- Carries a radio aerial on the outboard side of a drone's leg. Two legs have one, and the same part should fit both.
- Leg: carbon tube, 20 mm outside, splayed 20° from upright; it must not be drilled.
- Aerial: a rod 8 mm across and 100 mm long, weighing 8 g, held at its upper end.
- The aerial's axis passes 26 mm from the leg's axis. It leans 40° fore-and-aft from the leg, so that the two aerials end up nearly square to each other.
- Carbon and metal close to the aerial spoil its signal.
- A metal clamp on the leg starts 39 mm above the holder's middle.
- The drone's metal cargo box stands inboard of the leg, its wall 18 mm from the leg's axis.
- Rain, sun, and knocks during loading.
- 600 a year.

Two bores at 40° to each other would need slides in a mould. At 600 a year I print the holder in PA12 powder, which needs no tool and does not disturb the radio signal.

One ring goes round the leg and one round the aerial, both 14 mm long. The leg's ring is 26 mm outside with a 20.5 mm bore, and the aerial's is 13 mm outside with an 8.5 mm bore. Both are glued in, so neither piece is drilled. The bores have 0.5 mm of play because powder printing holds about ±0.3 mm: with only 0.2 mm, a bore could come out at 19.9 or 7.9 mm and not go on. The tightest bore still has 0.2 mm of play, and the loosest has 0.8 mm, which a thick epoxy fills.

A web 5 mm thick and 8 mm high joins the rings. The aerial's skin then stands 26 - 10 - 4 = 12 mm off the carbon tube. The load is only 8 g, so the walls, 2.75 mm round the leg and 2.25 mm round the aerial, are there for knocks. On the opposite leg the same part faces the other way, which turns its lean round as well.

The model, in FreeCAD:

```python
"""Aerial holder. Bonded on a strut; holds its aerial off the carbon and the box."""

import FreeCAD as App
import Part
from FreeCAD import Vector

STRUT_D = 20
PINCH_D = 26
AERIAL_D = 8
AERIAL_OUT = 26
AERIAL_TILT = 40
HOLDER_H, HOLDER_WALL, HOLDER_PLAY = 14, 2.5, 0.5  # a printed bore strays by 0.3 either way; epoxy fills the play
AERIAL_SEAT = App.Placement(Vector(-AERIAL_OUT, 0, 0), App.Rotation(Vector(1, 0, 0), AERIAL_TILT))

ring = Part.makeCylinder(PINCH_D / 2, HOLDER_H, Vector(0, 0, -HOLDER_H / 2))
web = Part.makeBox(AERIAL_OUT, 2 * HOLDER_WALL, AERIAL_D, Vector(-AERIAL_OUT, -HOLDER_WALL, -AERIAL_D / 2))
seat = Part.makeCylinder(AERIAL_D / 2 + HOLDER_WALL, HOLDER_H, Vector(0, 0, -HOLDER_H / 2))
aerial_bore = Part.makeCylinder((AERIAL_D + HOLDER_PLAY) / 2, 2 * HOLDER_H, Vector(0, 0, -HOLDER_H))
strut_bore = Part.makeCylinder((STRUT_D + HOLDER_PLAY) / 2, 2 * HOLDER_H, Vector(0, 0, -HOLDER_H))

seat = seat.transformed(AERIAL_SEAT.toMatrix())
aerial_bore = aerial_bore.transformed(AERIAL_SEAT.toMatrix())

holder = ring.multiFuse([web, seat])
holder = holder.cut(aerial_bore).cut(strut_bore).removeSplitter()

result = holder
Part.show(result)
```
